Upright side of a drone camera's cradle, turned by the pitch motor. Datum: pitch axis on the motor's face; x rearward, y up, z toward the camera.
- Motor: 31 mm across, four M2.5 threads on a 9 mm radius at 45°, hollow shaft for leads.
- Shelf: top face at y −27, from x −16 to 6; two M2.5 screws from below at x −11 and 1, z 4.5.
- Camera: 75 g, side face at z 12, behind a 3 mm foam pad. Its plug, 9 x 6 mm and 7 mm deep, is centred at (−9, 0) and ends at z 12.
- Motion sensor: 11 x 7 mm, 2 mm high, at (−3, −14.5), on this part.
- Fixed stop pin: 2.5 mm across, radius 18.5, 75° rearward from straight down, reaching z 2.5. Travel is 95° down, 35° up.
- Spray; 100 a year.

The sensor steers the motor, so the plate between them must be stiff: 6061-T6, milled from both faces and anodised.

The cheek is 9 mm thick, which gives the shelf screws solid metal on both sides. Behind the camera a pocket 4 mm deep leaves a 5 mm web, thinned to 2 mm where the stop's track passes under the sensor's lower edge. The sensor and the camera's plug sit in it, and the plug ends at the camera's side. The motor screws are sunk further, with 2.5 mm of metal under their heads. A 5 mm hole in the middle takes a soft liner for the leads.

The stop is cut into the same piece. A track 4 mm wide and 3 mm deep begins in the lower part, passes outside the 32 mm disc, and ends in a small ear at the upper rear. The pin enters it by 2.5 mm and meets one end at 95° down and the other at 35° up.

The part in build123d (millimetres):

```python
"""Cradle cheek."""

import math
from build123d import *

DOWEL_D = 2.5
M25_CLEAR = 2.7
M25_CBORE = 5
GM_HOLE_R = 9
DISC_D = 32
ARM_BLEND = 3.5
PITCH_RANGE = (-95, 35)
STOP_R = 18.5
PITCH_PIN_ANGLE = 75
TRACK_D = 3
EAR_R, EAR_ANGLE, EAR_D = 16.5, 123, 8  # the track ends in this ear
DUCT_W = 4
BUSH_D = 5
CHEEK_SINK = 6.5
CHEEK_T = 9
CRADLE_W = 22
CRADLE_DROP = 27
CHEEK_WEB = 5
CHEEK_POCKET_D = 29
IMU_POCKET = 18
IMU_POCKET_AT = (-5, -10)
IMU_POCKET_R = 3
SHELF_SCREW_YS, SHELF_TAP_L = (-11, 1), 5  # from below
CUT = Mode.SUBTRACT


def polar(r, angle, side=0):
    """The point r along the line at that angle from straight down toward the rear, and side square to that line, in the sense of growing angle."""
    s, c = math.sin(math.radians(angle)), math.cos(math.radians(angle))
    return r * s + side * c, -r * c + side * s


def level(z):
    return Plane.XY.offset(z)


SQUARE = [polar(GM_HOLE_R, a) for a in (45, 135, 225, 315)]
TRACK_ENDS = [PITCH_PIN_ANGLE + end - math.copysign(math.degrees((DUCT_W - DOWEL_D) / 2 / STOP_R), end) for end in PITCH_RANGE]


def band(radius, thickness, start, end, centre=(0, 0)):
    """Part of a ring, between two angles from straight down toward the rear."""
    inner, outer = [[Vector(centre) + Vector(polar(r, a)) for a in (start, (start + end) / 2, end)] for r in (radius, radius + thickness)]
    with BuildSketch() as part:
        with BuildLine():
            ThreePointArc(*outer)
            Line(outer[-1], inner[-1])
            ThreePointArc(*reversed(inner))
            Line(inner[0], outer[0])
        make_face()
    return part.sketch


def cheek_outline():
    with BuildSketch() as cheek:
        Circle(DISC_D / 2)
        with Locations((-DISC_D / 2, 0)):
            Rectangle(CRADLE_W, CRADLE_DROP, align=(Align.MIN, Align.MAX))
        fillet([v for v in cheek.vertices() if v.X > 0 and -DISC_D / 2 < v.Y < -1], ARM_BLEND)
        with Locations(polar(EAR_R, EAR_ANGLE)):
            Circle(EAR_D / 2)
        fillet([v for v in cheek.vertices() if v.Y > 1 and abs(math.hypot(v.X, v.Y) - DISC_D / 2) < 0.01], ARM_BLEND)
    return cheek.sketch


with BuildPart() as cheek:
    extrude(cheek_outline(), CHEEK_T)
    with Locations(*[(x, y, CHEEK_T) for x, y in SQUARE]):
        CounterBoreHole(M25_CLEAR / 2, M25_CBORE / 2, CHEEK_SINK)
    Hole(BUSH_D / 2)
    with BuildSketch(level(CHEEK_WEB)):  # pocket for the inertial sensor and the camera's plug
        Circle(CHEEK_POCKET_D / 2)
        with Locations(IMU_POCKET_AT):
            RectangleRounded(IMU_POCKET, IMU_POCKET, IMU_POCKET_R)
    extrude(amount=CHEEK_T - CHEEK_WEB, mode=CUT)
    with BuildSketch():
        add(band(STOP_R - DUCT_W / 2, DUCT_W, *TRACK_ENDS))
        with Locations(*[polar(STOP_R, a) for a in TRACK_ENDS]):
            Circle(DUCT_W / 2)
    extrude(amount=TRACK_D, mode=CUT)
    with BuildSketch(Plane.XZ.offset(CRADLE_DROP)):
        with Locations(*[(y, CHEEK_T / 2) for y in SHELF_SCREW_YS]):
            Circle(2.5 / 2)
    extrude(amount=-SHELF_TAP_L, mode=CUT)

result = cheek.part
```
